- Piston rod of the cylinder that injects aluminium: 420 mm of stroke at 5 m/s, then a squeeze that peaks at 310 kN. To return, oil at 140 bar acts on the ring between the 110 mm bore and the rod.
- Datum: the face where the piston bears on the rod.
- Behind it the piston is 105 mm long, with a sealed plain bore of 57 mm for 17 mm, then M48 x 3. The rod must end 2 mm inside it, where another piston's tie meets it.
- Ahead, a gland seals a 70 mm rod. At rest its outer face, with the wiper, is at 575 mm.
- A switch arm sits from 590 to 650 mm and a coupling from there to 695, both on M64 x 3. The plunger pushes on the rod's end face.
- It must be possible to hold the rod while these are tightened.
- Hot surroundings with spat metal. Make 60 a year.

The rod has to push 310 kN and slide through a seal at 5 m/s. I turn it from 42CrMo4, then grind and hard chrome the shank to 69.92 mm.

The push runs from the piston's shoulder to the nose. The rod's thinnest section on that way is the undercut of the M64 thread, 59.5 mm across: 310,000 N / 2,781 mm² = 111 MPa. On the way back the piston pulls through its M48 thread. That is 5,655 mm² x 14 MPa = 79 kN, or 53 MPa in the 43.5 mm undercut.

The shank is 590 mm long and so ends 15 mm outside the gland at rest. There I mill two flats, 65 mm across and 14 long. They stop 1 mm short of the wiper. Any further back, their edges would cut it at every return.

A plain seat of 56.92 mm, 16 long, centres the piston and gives its O-ring a smooth face. The tail reaches 103 mm behind the shoulder, which leaves it 2 mm inside the piston.

The model, in CadQuery:

```python
"""Shot rod."""

import cadquery as cq

SIDES = (-1, 1)  # either side of the rod's axis
PLAY = 0.08  # running fits, off the shaft
PISTON_SEAT = 16
ROD_NOSE_X = 880
ARM_X = 925
ARM_T = 60
NOSE_THREAD = (64, 3)
PISTON_THREAD = (48, 3)
SHOT_ROD_FLATS = (65, 14)
SHOT_ROD = 70
SHOT_PISTON = 80
SUPPORT_X = 1590
SUPPORT_T = 140
MANIFOLD_X = SUPPORT_X + SUPPORT_T  # names in _X are places along the machine, and grow from the rod's nose toward its piston
BARREL_SEAT = 50
FLOATING_L = 100
FLOATING_X = MANIFOLD_X + BARREL_SEAT - FLOATING_L
SHOT_SEAT = 57
SHOT_CUSHION = 25
SHOT_ROD_L, SHOT_ROD_NOSE = FLOATING_X - SHOT_PISTON - SHOT_CUSHION - ARM_X - ARM_T, ARM_X + ARM_T - ROD_NOSE_X
ROD_TAIL_SUNK = 2  # a rod ends this far inside its piston
SHOT_PISTON_ROD = (SHOT_ROD - PLAY, SHOT_ROD_L, (PISTON_THREAD, SHOT_CUSHION + SHOT_PISTON - PISTON_SEAT - ROD_TAIL_SUNK), (NOSE_THREAD, SHOT_ROD_NOSE), SHOT_SEAT)


def relief(d, pitch):
    """DIN 76 undercut of a thread: its radius and its length."""
    return d / 2 - 0.75 * pitch, 2 * pitch


def make_piston_rod(d, length, tail, nose, seat, edge=1.5, thread_edge=2):
    """A rod between shoulders at 0 and length. Below lie the piston's seat and thread."""
    (tail_thread, tail_reach), (nose_thread, nose_reach) = tail, nose
    r, seat_r = d / 2, (seat - PLAY) / 2
    tail_r, nose_r = tail_thread[0] / 2, nose_thread[0] / 2
    tail_relief_r, tail_relief_l = relief(*tail_thread)
    nose_relief_r, nose_relief_l = relief(*nose_thread)
    bottom, top = -PISTON_SEAT - tail_reach, length + nose_reach
    return (
        cq.Workplane("XZ")
        .polyline([
            (0, bottom),
            (tail_r - thread_edge, bottom),
            (tail_r, bottom + thread_edge),
            (tail_r, -PISTON_SEAT - tail_relief_l),
            (tail_relief_r, -PISTON_SEAT - tail_relief_l),
            (tail_relief_r, -PISTON_SEAT),
            (seat_r - edge, -PISTON_SEAT),
            (seat_r, -PISTON_SEAT + edge),
            (seat_r, 0),
            (r - edge, 0),
            (r, edge),
            (r, length - edge),
            (r - edge, length),
            (nose_relief_r, length),
            (nose_relief_r, length + nose_relief_l),
            (nose_r, length + nose_relief_l),
            (nose_r, top - thread_edge),
            (nose_r - thread_edge, top),
            (0, top),
        ])
        .close()
        .revolve(360, (0, 0), (0, 1))
    )


def flats(d, width, a, b):
    """For a spanner, on a diameter about z."""
    return (
        cq.Workplane("XY", origin=(0, 0, a))
        .pushPoints([(0, s * (width + d) / 2) for s in SIDES])
        .rect(2 * d, d)
        .extrude(b - a)
    )


plain = make_piston_rod(*SHOT_PISTON_ROD)
rod = plain.cut(flats(SHOT_ROD, SHOT_ROD_FLATS[0], SHOT_ROD_L - SHOT_ROD_FLATS[1], SHOT_ROD_L))  # they stay outside the wiper

result = rod
```
